This block carries an electric cylinder on a machine station and guides its tool plate; 3,000 are needed a year. Measure from the underside, the centreline and the front face. The cylinder body, 44 mm wide and flat below, sits with its underside 6.8 mm up. It has M5 threads for button-head screws, with heads 9.5 mm wide and 2.75 mm high, 14.5 mm each side at 20 and 55 mm, and 4 mm dowels on the centreline at 20 and 47 mm. Two 10 mm guide rods run 40 mm each side, 30.8 mm up, each in two 10 x 19 x 29 mm ball bushings with a 3.3 mm spacer between them. The station uses M5 screws from above, 27 mm each side at 8.5 and 58.5 mm, or M6 from below at 18.5 and 48.5 mm, and 4 mm dowels on the centreline at 8.5 and 58.5 mm. Each front bushing takes 49 N, and the body up to 795 N along the rods. Width is limited to 115 mm.

Everything but the holes is one constant section, so I extrude it in 6063 and cut it 67.5 mm long; a year's need is about 200 m of bar. Then the foot and the pad are faced and the bores and holes are machined.

The foot is 85 mm wide. Its flanks slope out to two 23 mm barrels, which leave 2 mm outside each bushing and make the block 103 mm wide. Circlip grooves near both ends keep the bushings in. A 7 x 14 mm void under each barrel saves metal.

The body lies in a 45 mm cradle on a pad 38 mm wide, so only the pad has to be true. Its screws come from below, with heads sunk 3.2 mm so that the foot sits flat. The second body dowel stands in a slot, which forgives small errors in pitch.

The tight place is between the station's M5 holes and the bushing bores: 0.75 mm of metal.

The part in FreeCAD (millimetres):

```python
"""Guide block. The origin lies on the front face and the centreline, at the guide rods' height, 30.8 mm above the underside; Y points up and Z rearward."""

import FreeCAD as App
import Part
from FreeCAD import Vector
from math import acos, atan2, cos, hypot, sin, sqrt

AXIS_H = 30.8
SLIP = 0.03  # widens the dowel slot for a close slip fit
EDGE = 0.4
LEAD_IN = 0.3
TAP_MOUTH = 0.2
REAM_STOCK, REAM_ROOM = 0.2, 0.6
PITCH = {2: 0.4, 2.5: 0.45, 3: 0.5, 4: 0.7, 5: 0.8, 6: 1, 8: 1.25}
CLEAR = {2: 2.4, 2.5: 2.9, 3: 3.4, 4: 4.5, 5: 5.5, 6: 6.6, 8: 9}
BLOCK_M = 5
BODY_BOTTOM = -24
DOWEL_TRAVEL = 1  # the second body dowel stands in a slot that points at the first
BLOCK_W, BLOCK_H, BLOCK_L, BARREL_D = 85, 40.3, 67.5, 23
GUIDE_X = 40
CRADLE_W, PAD_W, PAD_H = 45, 38, 0.6
VOID_X, VOID_H, VOID_SIZE, VOID_R = 35, 11, (7, 14), 1.5
MOUNT_X, MOUNT_Y, MOUNT_BOLT = 27, (8.5, 58.5), 5  # ISO 273 medium holes for M5 bolts from above
MOUNT_THREAD, MOUNT_TAP, MOUNT_THREAD_Y = 6, 12, (18.5, 48.5)  # for M6 screws from below
BLOCK_SCREWS = [(x, y) for x in (-14.5, 14.5) for y in (20, 55)]
BLOCK_DOWEL_Y = (20, 47)
DOWEL_D = 4
BLOCK_DOWEL_DEEP = 4
BLOCK_SINK_D = 10.5
BLOCK_SINK = 3.2
BUSHING_D = 19
BUSHING_Y = 3.1
BUSHING_CLIP_D = 20
BUSHING_GROOVE_W = 1.1


def core_d(thread):
    return round(thread - PITCH[thread], 2)


def core_depth(thread, depth):
    return depth + 1.6 * PITCH[thread]


def chamfered_mouth(place, d, width):
    point, inward = place
    return Part.makeCone(d / 2 + width, d / 2, width, point, inward)


def tapped_holes(places, thread, depth):
    """Blind threads with a chamfered mouth; each place's direction points into the metal."""
    holes = []
    for place in places:
        hole = Part.makeCylinder(thread / 2, depth, *place)
        core = Part.makeCylinder(core_d(thread) / 2, core_depth(thread, depth), *place)
        holes.append(hole.multiFuse([chamfered_mouth(place, thread, TAP_MOUTH), core]))
    return holes


def reamed_holes(places, d, depth):
    holes = []
    for place in places:
        hole = Part.makeCylinder(d / 2, depth, *place)
        core = Part.makeCylinder((d - REAM_STOCK) / 2, depth + REAM_ROOM, *place)
        holes.append(hole.multiFuse([chamfered_mouth(place, d, LEAD_IN), core]))
    return holes


def dowel_slot(y, z, d, depth):
    """A blind slot along Z, sunk from height y."""
    r = (d + SLIP) / 2
    z1, z2 = z - DOWEL_TRAVEL / 2, z + DOWEL_TRAVEL / 2
    outline = Part.Wire([
        Part.LineSegment(Vector(r, y, z1), Vector(r, y, z2)).toShape(),
        Part.Arc(Vector(r, y, z2), Vector(0, y, z2 + r), Vector(-r, y, z2)).toShape(),
        Part.LineSegment(Vector(-r, y, z2), Vector(-r, y, z1)).toShape(),
        Part.Arc(Vector(-r, y, z1), Vector(0, y, z1 - r), Vector(r, y, z1)).toShape(),
    ])
    return Part.Face(outline).extrude(Vector(0, -depth, 0))


def on_front(points, z=0):
    return [(Vector(x, y, z), Vector(0, 0, 1)) for x, y in points]


def on_rear(points, z):
    return [(Vector(x, y, z), Vector(0, 0, -1)) for x, y in points]


def on_underside(points, y):
    return [(Vector(x, y, z), Vector(0, 1, 0)) for x, z in points]


def on_top(points, y):
    return [(Vector(x, y, z), Vector(0, -1, 0)) for x, z in points]


def mirrored(half):
    return half + [(-x, y) for x, y in half[::-1]]


def corners_at(shape, points):
    """The edges along Z that pass through the given points."""
    return [
        e for e in shape.Edges
        if e.BoundBox.ZLength > 1
        and any(hypot(e.CenterOfMass.x - x, e.CenterOfMass.y - y) < 0.01 for x, y in points)
    ]


GUIDES = [(-GUIDE_X, 0), (GUIDE_X, 0)]
MOUNT_HOLES = [(x, y) for x in (-MOUNT_X, MOUNT_X) for y in MOUNT_Y]
MOUNT_THREADS = [(x, y) for x in (-MOUNT_X, MOUNT_X) for y in MOUNT_THREAD_Y]


def block_body():
    top = BLOCK_H - AXIS_H
    floor = BODY_BOTTOM - PAD_H
    barrel_r = BARREL_D / 2
    foot = BLOCK_W / 2 - GUIDE_X
    lean = atan2(AXIS_H, foot) - acos(barrel_r / hypot(AXIS_H, foot))  # each flank runs from the foot, tangent to its barrel
    tangent = (GUIDE_X + barrel_r * cos(lean), -barrel_r * sin(lean))
    flank = [tangent, (BLOCK_W / 2, -AXIS_H)]
    shoulder = (GUIDE_X - sqrt(barrel_r**2 - top**2), top)
    cradle = [
        shoulder,
        (CRADLE_W / 2, top),
        (CRADLE_W / 2, floor),
        (PAD_W / 2, floor),
        (PAD_W / 2, BODY_BOTTOM),
    ]
    left_barrel = Part.Arc(
        Vector(-tangent[0], tangent[1], 0),
        Vector(-GUIDE_X, barrel_r, 0),
        Vector(-shoulder[0], shoulder[1], 0),
    )
    right_barrel = Part.Arc(
        Vector(shoulder[0], shoulder[1], 0),
        Vector(GUIDE_X, barrel_r, 0),
        Vector(tangent[0], tangent[1], 0),
    )
    profile = Part.Wire([
        Part.makePolygon([Vector(x, y, 0) for x, y in mirrored(flank)]),
        left_barrel.toShape(),
        Part.makePolygon([Vector(x, y, 0) for x, y in mirrored(cradle)[::-1]]),
        right_barrel.toShape(),
    ])
    body = Part.Face(profile).extrude(Vector(0, 0, BLOCK_L))
    body = body.makeFillet(1, corners_at(body, mirrored([flank[1], (CRADLE_W / 2, floor)])))
    body = body.makeFillet(2, corners_at(body, mirrored([shoulder])))
    body = body.makeFillet(0.6, corners_at(body, mirrored([(CRADLE_W / 2, top)])))

    openings = [Part.makeCylinder(BUSHING_D / 2, BLOCK_L, *place) for place in on_front(GUIDES)]
    width, height = VOID_SIZE
    for side in (-1, 1):
        corner = Vector(side * VOID_X - width / 2, VOID_H - AXIS_H - height / 2, 0)
        void = Part.makeBox(width, height, BLOCK_L, corner)
        uprights = [e for e in void.Edges if e.BoundBox.ZLength > 1]
        openings.append(void.makeFillet(VOID_R, uprights))
    return body.cut(openings)


block = block_body()

cuts = []
for point, inward in on_front(GUIDES) + on_rear(GUIDES, BLOCK_L):
    cuts.append(chamfered_mouth((point, inward), BUSHING_D, EDGE))
    groove = point + inward * (BUSHING_Y - BUSHING_GROOVE_W)
    cuts.append(Part.makeCylinder(BUSHING_CLIP_D / 2, BUSHING_GROOVE_W, groove, inward))
block = block.cut(cuts)

cuts = tapped_holes(on_underside(MOUNT_THREADS, -AXIS_H), MOUNT_THREAD, MOUNT_TAP)
for above, below in zip(on_top(MOUNT_HOLES, BLOCK_H - AXIS_H), on_underside(MOUNT_HOLES, -AXIS_H)):
    hole = Part.makeCylinder(CLEAR[MOUNT_BOLT] / 2, BLOCK_H, *below)
    cuts.append(hole.multiFuse([chamfered_mouth(place, CLEAR[MOUNT_BOLT], LEAD_IN) for place in (above, below)]))
for place in on_underside(BLOCK_SCREWS, -AXIS_H):
    hole = Part.makeCylinder(CLEAR[BLOCK_M] / 2, AXIS_H, *place)
    cuts.append(hole.fuse(Part.makeCylinder(BLOCK_SINK_D / 2, BLOCK_SINK, *place)))
cuts += reamed_holes(on_top([(0, BLOCK_DOWEL_Y[0])], BODY_BOTTOM), DOWEL_D, BLOCK_DOWEL_DEEP)
cuts.append(dowel_slot(BODY_BOTTOM, BLOCK_DOWEL_Y[1], DOWEL_D, BLOCK_DOWEL_DEEP))
cuts += reamed_holes(on_underside([(0, y) for y in MOUNT_Y], -AXIS_H), DOWEL_D, BLOCK_DOWEL_DEEP)  # for the host's ISO 2338 dowels
block = block.cut(cuts).removeSplitter()

slot_mouth = [
    e for e in block.Edges
    if abs(e.CenterOfMass.y - BODY_BOTTOM) < 0.01
    and hypot(e.CenterOfMass.x, e.CenterOfMass.z - BLOCK_DOWEL_Y[1]) < DOWEL_D
]
block = block.makeChamfer(LEAD_IN, slot_mouth)

result = block
Part.show(result)
```
